The user of an elliptical trainer stands on this with his right foot, in a sports shoe, for half an hour at a time. It is fixed to a steel plate, 310 x 90 x 6 mm, by four M6 countersunk screws at 75 mm ahead of and behind the plate's centre and 20 mm either side of it. A user of 135 kg puts all his weight, 1325 N, on it at each turn while it travels round an oval and tilts. He steps on from behind or from the outside, and his foot must not slide forward, or inward against the machine's cover, which passes 87 mm from the plate's centre. Sweat and dirt fall on it. 4,000 a year.

A big, tough, washable tread with a raised edge is a job for injection-moulded PP. It is about 390 mm long and 146 mm wide, which leaves 14 mm to the cover.

The rim follows the risks. It is 52 mm high at the toe and along most of the inner side, but only 4 mm above the deck at the heel and along most of the outside, where the foot comes on.

The deck lies 19 mm above the plate. Its wall is 3 mm, and a grid of 1.7 mm ribs every 50 mm along and 42 mm across runs down to the plate, so the weight goes straight into steel. The ribs are thinner than the wall to limit sink marks.

Four 19 mm bosses take the screws in wells, with the heads 14 mm below the deck and only 5 mm of plastic clamped. Twenty-two raised bars, 1.6 mm high, give grip across the sole.

The model, in FreeCAD:

```python
"""Right pedal. A shell with a ribbed tread."""

import FreeCAD as App
import Part
from FreeCAD import Vector
from math import atan2, copysign, cos, radians, tan

Z = Vector(0, 0, 1)


def oblong(w, h, r, x=0, y=0):
    return [(x - w / 2, y - h / 2, r), (x + w / 2, y - h / 2, r), (x + w / 2, y + h / 2, r), (x - w / 2, y + h / 2, r)]


PEDAL_L = 390
PEDAL_W = 146
PEDAL_H = 52
DECK = 19
PEDAL_SCREWS = [(x, y) for x in (-75, 75) for y in (-20, 20)]
WALL = 3


def outline(points, inset=0):
    """A wire through corners (x, y, radius), listed anticlockwise, drawn in by inset."""
    corners, arcs = [Vector(x, y, 0) for x, y, _ in points], []
    for k, (_, _, radius) in enumerate(points):
        u = (corners[k] - corners[k - 1]).normalize()
        v = (corners[(k + 1) % len(points)] - corners[k]).normalize()
        turn = atan2(u.cross(v).z, u.dot(v))
        corner = corners[k] + Z.cross(u + v) * (inset / (1 + u.dot(v)))
        leg = (max(radius - inset * copysign(1, turn), 0.3) if radius else 0) * tan(abs(turn) / 2)
        middle = corner + (v - u).normalize() * (leg * tan(abs(turn) / 4))
        arcs.append((corner - u * leg, middle, corner + v * leg, leg))
    edges = []
    for (start, middle, end, leg), following in zip(arcs, arcs[1:] + arcs[:1]):
        if leg:
            edges.append(Part.Arc(start, middle, end).toShape())
        edges.append(Part.LineSegment(end, following[0]).toShape())
    return Part.Wire(edges)


def pad(points, height, draft, inset=0, edge=0):
    """A drafted boss from z = 0 up to height with a rounded top edge; inset gives the room inside a wall."""
    wires = [
        outline(points, inset + z * tan(radians(draft))).translated(Vector(0, 0, z))
        for z in (0, height - inset)
    ]
    part = Part.makeLoft(wires, True, True)
    if edge > inset:
        top = max(part.Faces, key=lambda face: face.CenterOfMass.z)
        part = part.makeFillet(edge - inset, top.Edges)
    return part


def pit(points, floor, top, draft, inset=0):
    """A recess that widens from its floor upward."""
    slope = tan(radians(draft))
    wires = [
        outline(points, -inset / cos(radians(draft)) - (z - floor) * slope).translated(Vector(0, 0, z))
        for z in (floor - inset, top)
    ]
    return Part.makeLoft(wires, True, True)


def well(x, y, floor, r, top):
    """The round recess that a screw head sits in."""
    return Part.makeCone(r, r + (top - floor) / 50, top - floor, Vector(x, y, floor))


def boss(x, y, d, tip, root):
    """A post that hangs from z = root down to its tip, d across there."""
    return Part.makeCone(d / 2, d / 2 + (root - tip) / 80, root - tip, Vector(x, y, tip))


def prism(points, placement, length, inset=0):
    solid = Part.Face(outline(points, inset)).extrude(Z * length)
    solid.Placement = placement
    return solid


def slot(length, r, z):
    """A slot along y, with length between the centres of its ends."""
    y = length / 2
    return Part.Wire([
        Part.Arc(Vector(r, y, z), Vector(0, y + r, z), Vector(-r, y, z)).toShape(),
        Part.LineSegment(Vector(-r, y, z), Vector(-r, -y, z)).toShape(),
        Part.Arc(Vector(-r, -y, z), Vector(0, -y - r, z), Vector(r, -y, z)).toShape(),
        Part.LineSegment(Vector(r, -y, z), Vector(r, y, z)).toShape(),
    ])


PEDAL = [(-PEDAL_L / 2, -PEDAL_W / 2, 20), (PEDAL_L / 2 - 12, -PEDAL_W / 2, 26), (PEDAL_L / 2 + 4, 0, 120), (PEDAL_L / 2 - 12, PEDAL_W / 2, 26), (-PEDAL_L / 2, PEDAL_W / 2, 20)]
PEDAL_RIM, PEDAL_SEAT = 15, 5


def pedal_body(inset):
    """The right pedal: a rim that is high at the toe and along the inner side."""
    part = pad(PEDAL, PEDAL_H, 3, inset, edge=4)
    part = part.cut(pit(shrunk(PEDAL, PEDAL_RIM), DECK, 80, 3, inset))
    upright = App.Rotation(Vector(1, 0, 0), 90)
    for y, rise in ((0, 95), (100, -170)):
        points = [(-250, DECK + 4, 0), (rise, DECK + 4, 30), (rise + 85, PEDAL_H + 6, 0), (rise + 85, 99, 0), (-250, 99, 0)]
        part = part.cut(prism(points, App.Placement(Vector(0, y, 0), upright), 100, -inset))
    return part


def shrunk(points, by):
    """An outline that is symmetric about x, drawn in."""
    return [(x - copysign(by, x), y - copysign(by, y) * bool(y), r - by * 0.8) for x, y, r in points]


ribs = []
for y in (-42, 0, 42):
    ribs.append(pit(oblong(PEDAL_L + 10, 1.7, 0, y=y), 0, PEDAL_H, 0.6))
for x in (-150, -100, -50, 0, 50, 100, 150):
    ribs.append(pit(oblong(1.7, PEDAL_W, 0, x), 0, PEDAL_H, 0.6))
ribs = ribs[0].multiFuse(ribs[1:]).common(pedal_body(WALL / 2))

part = pedal_body(0).cut(pedal_body(WALL)).fuse(ribs)
for x, y in PEDAL_SCREWS:
    part = part.fuse(boss(x, y, 19, 0, DECK - 1))

# the tread
bar = Part.makeLoft(
    [slot(PEDAL_W - 44 - 5, 5 / 2 - z * tan(radians(15)), z) for z in (0, 1.6)], True, True
)
tread = [bar.translated(Vector(-5 + 15.5 * (k - 10.5), 0, DECK)) for k in range(22)]
part = part.multiFuse(tread)

for x, y in PEDAL_SCREWS:
    part = part.cut(well(x, y, PEDAL_SEAT, r=7, top=DECK + 5))

# countersunk screw holes
for x, y in PEDAL_SCREWS:
    part = part.cut(Part.makeCylinder(6.6 / 2, PEDAL_SEAT + 1, Vector(x, y, -1)))
    part = part.cut(Part.makeCone(0, 13.5 / 2, 13.5 / 2, Vector(x, y, PEDAL_SEAT - 13.5 / 2)))

result = part.removeSplitter()
Part.show(result)
```
